A cable trough runs along the back of a robot's steel box beam, and its last 200 mm need a fixing below the beam. The beam is 160 wide with an 8 mm wall; with y = 0 at its middle and z = 0 at its underside, it has two M8 threads at y = -35 and 35, on the line x = 0. The trough's back wall is 2 mm sheet in the plane of the beam's back, y = 80, with holes for M5 screws at x = -25 and 25, z = -7, and its underside lies at z = -20, below which nothing should hang. It bears the end of a cable chain that moves with every cycle, indoors; 400 a year.

The part has to turn a vertical fixing into a horizontal one within 20 mm of height. A plain block does that: 6061 plate, 88 x 150 x 18, milled and tumbled. The load is small, so the thickness follows from the screws.

The M8 heads must not hang down. They sit in counterbores 10 deep, which hide the 8 mm heads and leave 8 mm of metal under them.

The back edge lies at y = 80, flush with the beam, so that the trough's wall bears on both. Its two M5 threads go 12 deep into that edge. At z = -7 they have 4.5 mm of metal above and 8.5 below, which a thin plate could not give. They are drilled in a jig, since they must line up with the sheet's holes. The front edge ends at y = -70, inside the beam's width.

The model, in CadQuery:

```python
"""Tray bracket."""

import cadquery as cq

PITCH = {3: 0.5, 4: 0.7, 5: 0.8, 6: 1.0, 8: 1.25}
CLEAR = {3: 3.4, 4: 4.5, 5: 5.5, 6: 6.6, 8: 9.0}
SINK_D = {4: 8, 5: 10, 6: 11, 8: 15}
TUBE_W = 160
BRACKET_L, BRACKET_T, BRACKET_FRONT, BRACKET_SINK = 88, 18, -70, 10
BRACKET_SCREWS, BRACKET_HALF = (-35, 35), 25

bracket = (
    cq.Workplane("XY")
    .center(0, (BRACKET_FRONT + TUBE_W / 2) / 2)
    .rect(BRACKET_L, TUBE_W / 2 - BRACKET_FRONT)
    .extrude(-BRACKET_T)
    .edges("|Z")
    .fillet(2)
)

# Clearance holes for screws, counterbored by sink.
bracket = (
    bracket.faces("<Z")
    .workplane(origin=(0, 0, -BRACKET_T))
    .pushPoints([(0, y) for y in BRACKET_SCREWS])
    .cboreHole(CLEAR[8], SINK_D[8], BRACKET_SINK)
)

# Tapped holes; a blind one is drilled three pitches deeper.
for d, depth in ((5, 12), (5 - PITCH[5], 12 + 3 * PITCH[5])):
    bracket = (
        bracket.faces(">Y")
        .workplane(origin=(0, TUBE_W / 2, -BRACKET_T / 2 + 2))
        .pushPoints([(-BRACKET_HALF, 0), (BRACKET_HALF, 0)])
        .hole(d, depth)
    )

result = bracket
```
